We need the underside of an induction stir-fry pan. It turns the coil's field into heat, and it closes in the aluminium disc that spreads that heat under the pan's floor.

Measured from the underside of the pan's floor, z = 0:
- The pan is 1 mm stainless steel 430, flat to a radius of 111 mm.
- The aluminium disc is 216 mm across and fills z 0 to −4. It must touch over its whole face; the three layers are pressed together hot.
- The pan stands on flat hob glass, 250 mm across.
- The coil below is 216 mm across and delivers up to 3,300 W.

An empty pan can reach about 300 °C. The floor has to stay flat as it heats, and washing water must never reach the aluminium. Yearly need: 3,000.

The skin must be magnetic, and it should grow with heat just as the pan does. Otherwise the three layers bow like a bimetal strip. So I use the pan's own steel and thickness, 1 mm of 430, on the other side of the aluminium.

The heat flow is 3,300 W / (π × 0.108²) = 90 kW/m². Through 1 mm of steel at about 25 W/m K that costs only 4 K.

To keep water out, the skin becomes a shallow dish, 221 mm across and 5 mm high. Its wall ends on the pan's underside at a radius of 110.5 mm, still on the flat, where it can be welded all round. The bend has an inside radius of 1.5 mm, and the wall stands 1.5 mm off the disc, so the disc lies on the flat and not on the curve.

The dish is round and shallow, so it is spun over a simple former.

The part in build123d (millimetres):

```python
"""Pan base. The magnetic skin under the core. The press that bonds the three layers hot leaves them one plate; its rim is then welded to the pan."""

import math
from build123d import *

BEND = 1.5
PAN_T = 1
CORE_R, CORE_T = 108, 4  # aluminium between two like skins: it spreads the heat and keeps the floor flat
Z = Vector(0, 0, 1)


def sin(angle):
    return math.sin(math.radians(angle))


def tan(angle):
    return math.tan(math.radians(angle))


def corner(before, at, after, r):
    """Start, middle and end of the arc that rounds a corner."""
    a, b = (before - at).normalized(), (after - at).normalized()
    half = a.get_angle(b) / 2
    return at + a * (r / tan(half)), at + (a + b).normalized() * (r / sin(half) - r), at + b * (r / tan(half))


def outline(points, plane=Plane.XY):
    """A closed sketch through (u, v) or (u, v, corner radius)."""
    at = [Vector(p[0], p[1]) for p in points]
    corners = [corner(at[k - 1], at[k], at[(k + 1) % len(at)], p[2]) if len(p) > 2 and p[2] else (at[k],) for k, p in enumerate(points)]
    edges = []
    for this, following in zip(corners, corners[1:] + corners[:1]):
        if len(this) == 3:
            edges.append(Edge.make_three_point_arc(*this))
        if (following[0] - this[-1]).length > 1e-6:
            edges.append(Edge.make_line(this[-1], following[0]))
    return plane * Face(Wire(edges))


def strip_sides(points, t):
    """Both faces of a bent strip. The points (u, v, inside radius) lie on one face, the metal to their left."""
    at = [Vector(p[0], p[1]) for p in points]
    normals = [Z.cross((b - a).normalized()) for a, b in zip(at, at[1:])]
    near, far = [], []
    for k, p in enumerate(points):
        a, b = normals[max(k - 1, 0)], normals[min(k, len(normals) - 1)]
        q = at[k] + (a + b) * (t / (1 + a.dot(b)))
        r = p[2] if len(p) > 2 else 0
        radii = (0, 0) if not r else (r + t, r) if a.cross(b).Z > 0 else (r, r + t)
        near.append((p[0], p[1], radii[0]))
        far.append((q.X, q.Y, radii[1]))
    return near, far


def strip(points, t, plane=Plane.XY):
    near, far = strip_sides(points, t)
    return outline(near + far[::-1], plane)


BASE_SECTION = [(0, -CORE_T - PAN_T), (CORE_R + BEND + PAN_T, -CORE_T - PAN_T, BEND), (CORE_R + BEND + PAN_T, 0)]

with BuildPart() as base:
    revolve(strip(BASE_SECTION, PAN_T, Plane.XZ), Axis.Z)

result = base.part
```
